This sheet is the front part of a food machine's top. The cabinet is 1,370 mm wide; a second sheet continues behind y 1,250. Datum: middle of the cabinet's front, y rearward.

- M8 bolts pass at y 635 and 815, 20 mm either side of x 0, ±200, ±400 and ±645.
- Four 6 mm tray pins: x ±102 and ±286, y 313.
- Leads rise through 50 by 120 mm openings at x ±626, y 725.
- A sunken trough opens from x −100 to 675, y 902 to 1,098.
- Button units enter the front through 102 by 44 mm openings at x ±623, 44.5 mm below the top, each with M4 screws at 101 by 67 mm.

Bearers beneath carry it and two 100 N trays; the 94 mm gap they leave must be hidden. It is washed daily, and spills mustn't get in. Our sheet is 1,500 mm wide at most. 150 a year.

Daily washing beside food calls for stainless steel, so this is 1.5 mm 304, laser-cut, bent and passivated after welding. The bearers take the load, so the sheet needn't be thicker.

Skirts 92 mm deep hang at the front and both sides. They hide nearly all of the 94 mm gap, stiffen the edges and carry the button units. Their outer faces stand 3 mm outside the cabinet, so drips fall clear of its face. With the front skirt unfolded, the blank is about 1,345 mm deep and fits our sheet. The front corners are closed by TIG and dressed, which leaves no crevice.

The rear edge is left plain for a butt weld to the next sheet. The trough's mouth and the lead openings are plain cut-outs too, so that trough and kerbs can be welded in tight.

Bolts get 9 mm holes. The front has 5.4 mm holes for pressed-in M4 nuts, so the button units come off from outside.

Left bare, the 28 bolt holes and the two button openings would let wash water seep into the cabinet: a 9 mm hole leaves 0.5 mm all round its M8 bolt. So at assembly each bolt hole gets a ring of food-grade silicone between sheet and bearer. The sheet is drawn down while the silicone is wet, so the bolts still clamp metal on metal. Each button unit gets a 1 mm silicone gasket under its rim, with holes that grip the screws; unlike sealant, it lets the unit come off again.

The part in FreeCAD (millimetres):

```python
"""Worktop. Its corners are closed by TIG and dressed. The origin is on its top face, 725 behind the cabinet's front."""

import FreeCAD as App
import Part
from FreeCAD import Vector

UP = Vector(0, 0, 1)
BACK = Vector(0, 1, 0)
RIGHT = Vector(1, 0, 0)
SIDES = (-1, 1)
CLEARANCE = {3: 3.4, 4: 4.5, 5: 5.5, 6: 6.6, 8: 9}
CLINCH_NUT = {3: (4.2, 6.3, 1.5), 4: (5.4, 7.9, 2), 5: (6.4, 8.7, 2)}
SKIN = 1.5
WIDTH = 1370
DEPTH = 1450  # of the cabinet, which both sheets cover
TUBE_R = 4
TABLE_Z, FASCIA, OVERHANG = 870, 92, 3
PAD_HOLES = 40
DECK_SEAM_Y = 1250  # the top is of two sheets, each less than 1500 wide
TRAY_X = 194
TRAY_PIN_PITCH = 184
TRAY_PIN_Y = 313
TRAY_PIN = (6, 8)
BUTTON_PLATE_X = 623
BUTTON_Z = 825.5
BUTTON_PLATE_HOLES = (101, 67)
COLUMN_Y = (600, 850)
AXIS_Y = sum(COLUMN_Y) / 2
CABLE_SHAFT_X = 626
SHAFT_COLLAR = (50, 120, 12)
COLUMN_BOLT_X = 645
BOLT_ROWS = 180
HEAD_X = -195
BED_PAD_X = range(-400, 401, 200)
X_CHAIN_START = (HEAD_X + 152, 1000, 980)
TROUGH_X = (-100, 675)
TROUGH_W = 150
TROUGH_FLARE = 20


def span(width, middle=0):
    return middle - width / 2, middle + width / 2


def grid(xs, ys, zs=(0,)):
    return [Vector(x, y, z) for x in xs for y in ys for z in zs]


def pad_bolts(pads):
    return grid([x for pad in pads for x in span(PAD_HOLES, pad)], span(BOLT_ROWS, AXIS_Y - DEPTH / 2), [-SKIN])


def rods(d, points, way=UP):
    """A cylinder through the sheet from each point."""
    return [Part.makeCylinder(d / 2, SKIN, p, way) for p in points]


def plate(w, h, r):
    """A plate with rounded corners, as thick as the sheet, its top face centred on the origin."""
    box = Part.makeBox(w, h, SKIN, Vector(-w / 2, -h / 2, -SKIN))
    return box.makeFillet(r, [e for e in box.Edges if abs(e.CenterOfMass.z + SKIN / 2) < 1e-3])


def fold(length, size, h, t):
    """Sheet bent into a channel along x, open below; its inside radius is t."""
    def block(width, top, r):
        box = Part.makeBox(length, width, h + top, Vector(-length / 2, -width / 2, -h))
        edges = [e for e in box.Edges
                 if abs(e.CenterOfMass.z - top) < 1e-3 and abs(e.CenterOfMass.x) < 1e-3]
        return box.makeFillet(r, edges)

    return block(size, 0, 2 * t).cut(block(size - 2 * t, -t, t))


def pan(w, d, h, t):
    """A face at z = 0 with four flanges folded to -h; the corners are relieved and close to 0.3."""
    parts = []
    for angle, size, other, lap in ((0, d, w, 0), (90, w, d, 2 * t + 0.6)):
        length = other - lap
        pieces = [fold(other - 5 * t, size, h, t)]
        for y in span(size - t):
            pieces.append(Part.makeBox(length, t, h - 3 * t, Vector(-length / 2, y - t / 2, -h)))
        parts += [p.rotated(Vector(0, 0, 0), UP, angle) for p in pieces]
    return parts[0].multiFuse(parts[1:]).removeSplitter()


def top_sheet():
    """The front sheet of the cabinet's top."""
    w, d = WIDTH + 2 * OVERHANG, DEPTH + 2 * OVERHANG
    seam = DECK_SEAM_Y - DEPTH / 2
    rear = Part.makeBox(w + 20, d, FASCIA + 20, Vector(-w / 2 - 10, seam, -FASCIA - 10))
    return pan(w, d, FASCIA, SKIN).cut(rear)


front = -DEPTH / 2 - OVERHANG
button_z = BUTTON_Z - TABLE_Z
cuts = []

button_opening = plate(102, 44, 6).rotated(Vector(0, 0, 0), RIGHT, 90)
for p in grid(span(2 * BUTTON_PLATE_X), [front], [button_z]):
    cuts.append(button_opening.translated(p))  # each closed on a 1 mm gasket
for p in grid(span(2 * CABLE_SHAFT_X), [AXIS_Y - DEPTH / 2]):
    cuts.append(plate(*SHAFT_COLLAR[:2], TUBE_R).translated(p))
trough = plate(TROUGH_X[1] - TROUGH_X[0], TROUGH_W + 2 * (TROUGH_FLARE + 2 * SKIN), 1)
cuts.append(trough.translated(Vector(sum(TROUGH_X) / 2, X_CHAIN_START[1] - DEPTH / 2, 0)))  # the trough's mouth

tray_pin_x = [x for s in SIDES for x in span(TRAY_PIN_PITCH, s * TRAY_X)]
cuts += rods(TRAY_PIN[0], grid(tray_pin_x, [TRAY_PIN_Y - DEPTH / 2], [-SKIN]))
# each sealed underneath with a ring of silicone at assembly
cuts += rods(CLEARANCE[8], pad_bolts(BED_PAD_X) + pad_bolts(span(2 * COLUMN_BOLT_X)))
button_screw_x = [x for s in SIDES for x in span(BUTTON_PLATE_HOLES[0], s * BUTTON_PLATE_X)]
cuts += rods(CLINCH_NUT[4][0], grid(button_screw_x, [front], span(BUTTON_PLATE_HOLES[1], button_z)), BACK)

worktop = top_sheet().cut(cuts).removeSplitter()

result = worktop
Part.show(result)
```
